A fork carriage runs in the mast on four rollers, two on each side. One plate per side carries them, so 600 a year are needed. Datum: x from the fork face toward the mast, z from the floor with the carriage down.

- The rollers sit on bought weld-in stubs, 45 mm in diameter and 10 mm deep, at x = 167.5, z = 127 and 492. The middle of each roller's tread is 25.5 mm outside the plate's outer face.
- Each roller pushes with 14 kN fore or aft, the upper and the lower in opposite directions.
- The plate joins the carriage's back plate, whose rear face is at x = 100 from z = 90 to 578. A chain bar meets its inner face at z = 260 to 280.
- Ties of the mast pass at x = 212, and a chassis bar lies below z = 80.
- Indoor use, with full load at any height.

The rollers stand beside the plate, not in line with it, so each force also twists it. From the middle of a 20 mm plate the lever is 10 + 25.5 = 35.5 mm, and 14 kN makes 0.50 kN m. Even if only 100 mm of the plate's height works, that is 75 MPa, with 7 MPa of direct pull added. S355 of 20 mm is therefore ample, and it welds to the carriage without preparation.

The plate is flat and laser-cut, with both stub holes in the same cut, so their 365 mm spacing needs no jig. The holes are 45.5 mm. A stub fills half the thickness, and the other 10 mm is left as a recess for the weld from behind.

It runs from z = 88 to 534 and ends at x = 203.5, which is 8.5 mm short of the passing ties. Its two free corners have a 25 mm radius.

The model, in OpenSCAD:

```openscad
// Roller plate. Reaches into the inner mast with two rollers
//
// Drawn lying flat: X is the brief's x, Y is its height z, and the thickness runs along Z.

$fn = 96;

BOX_DEPTH = 100;
ROLLER_PLATE_T = 20;
MAST_FRONT = 230;
OUTER_W = 125;
INNER_FOOT = 88;
ROLLER_Z = [127, 492];
STUB_HOLE = 45.5;
MAST_X = MAST_FRONT - OUTER_W / 2;

front = MAST_X + 36;
top = ROLLER_Z[1] + 42;
corner_r = 25;
eps = 0.01;

// The plate's profile, rounded at its two front corners.
module outline() {
    hull() {
        translate([BOX_DEPTH, INNER_FOOT])
            square([front - BOX_DEPTH - corner_r, top - INNER_FOOT]);
        for (y = [INNER_FOOT + corner_r, top - corner_r])
            translate([front - corner_r, y])
                circle(r = corner_r);
    }
}

// Through holes for the roller stubs.
module holes(diameter, points) {
    for (p = points)
        translate([p[0], p[1], -eps])
            cylinder(d = diameter, h = ROLLER_PLATE_T + 2 * eps);
}

difference() {
    linear_extrude(ROLLER_PLATE_T)
        outline();
    holes(STUB_HOLE, [for (z = ROLLER_Z) [MAST_X, z]]);
}
```
